Five 16 mm balls sit in pockets in a steel face and must not fall out when the clutch is open. We need the part that keeps them there.

Take the steel face as zero, and count angles clockwise as you look at it from the front. Ball centres lie 1.3 mm behind it, on a 98 mm circle at 0, 72, 126, 234 and 270 degrees. The balls must still stand out in front to engage a ring, which comes as close as 3.1 mm to the face. The face has M3 threads on an 86 mm circle at 36, 99, 180, 252 and 315 degrees. It is bounded outside by a 120 mm wall with a 0.8 mm corner radius, and inside by a 69 mm opening where a 67 mm disc turns.

The pockets take all the torque; this part only holds the balls' own weight, in grease. 600 a year.

Nothing here carries drive load, so plain S355 sheet will do. The laser cuts the outline and ball holes, which needs no press tool. Drilling and countersinking follow.

The sheet is 2.5 mm thick, which leaves 0.6 mm to the ring at its closest. For the same reason the M3 heads are countersunk below the surface.

Each ball hole is 15.2 mm at the front and opened to 16.5 mm from the back. That leaves a lip 0.8 to 1 mm thick, narrower than the ball. When pressed home, the ball clears the lip and stands 4.2 mm proud. When loose, it drops about 0.5 mm and rests on the lip.

The outside is 118 mm, so its 1 mm gap to the wall clears the corner radius. The inside matches the 69 mm opening and leaves the disc free.

The part in build123d (millimetres):

```python
"""Ball seat. Its lips keep the balls in the steel face's pockets; it carries no torque.
z = 0 is its front, toward the ring; its back, at z = 2.5, lies on the steel face."""

from math import cos, radians, sin, tan
from build123d import *

SHOULDER_BORE = 69
BALL_CIRCLE = 98
BALL_ANGLES = (0, 72, 126, 234, 270)
SEAT_D = 118
SEAT_T = 2.5
BALL_HOLE = 16.5
BALL_LIP = 15.2
LIP_T = 1
SEAT_SINK = 6.8
SEAT_HOLE = 3.4
SEAT_CIRCLE = 86
SEAT_SCREW_ANGLES = [(a + b) / 2 for a, b in zip(BALL_ANGLES, (*BALL_ANGLES[1:], 360))]


def polar(r, degrees):
    return r * cos(radians(degrees)), r * sin(radians(degrees))


def point_length(d, angle=140):
    return d / 2 / tan(radians(angle / 2))


def drilled(d, depth, tap=0, tap_depth=0, sink=0, angle=140):
    """The room of a blind hole under z = 0, with its drill point, thread and countersink."""
    with BuildPart() as hole:
        with BuildSketch(Plane.XZ):
            Polygon((0, 0), (0, -depth - point_length(d, angle)), (d / 2, -depth), (d / 2, 0), align=None)
            if tap:
                Rectangle(tap / 2, tap_depth, align=(Align.MIN, Align.MAX))
            if sink:
                Polygon((0, 0), (0, -sink / 2), (sink / 2, 0), align=None)
        revolve()
    return hole.part


BALL_PLACES = [polar(BALL_CIRCLE / 2, a) for a in BALL_ANGLES]
SEAT_SCREW_PLACES = [polar(SEAT_CIRCLE / 2, a) for a in SEAT_SCREW_ANGLES]

with BuildPart() as seat:
    with BuildSketch():
        Circle(SEAT_D / 2)
        Circle(SHOULDER_BORE / 2, mode=Mode.SUBTRACT)
        with Locations(*BALL_PLACES):
            Circle(BALL_LIP / 2, mode=Mode.SUBTRACT)
    extrude(amount=SEAT_T)
    with Locations(*[(x, y, SEAT_T) for x, y in BALL_PLACES]):
        add(drilled(BALL_HOLE, SEAT_T - LIP_T), mode=Mode.SUBTRACT)
    with Locations(*[Location((x, y, 0), (180, 0, 0)) for x, y in SEAT_SCREW_PLACES]):
        CounterSinkHole(SEAT_HOLE / 2, SEAT_SINK / 2, counter_sink_angle=90)

result = seat.part
```
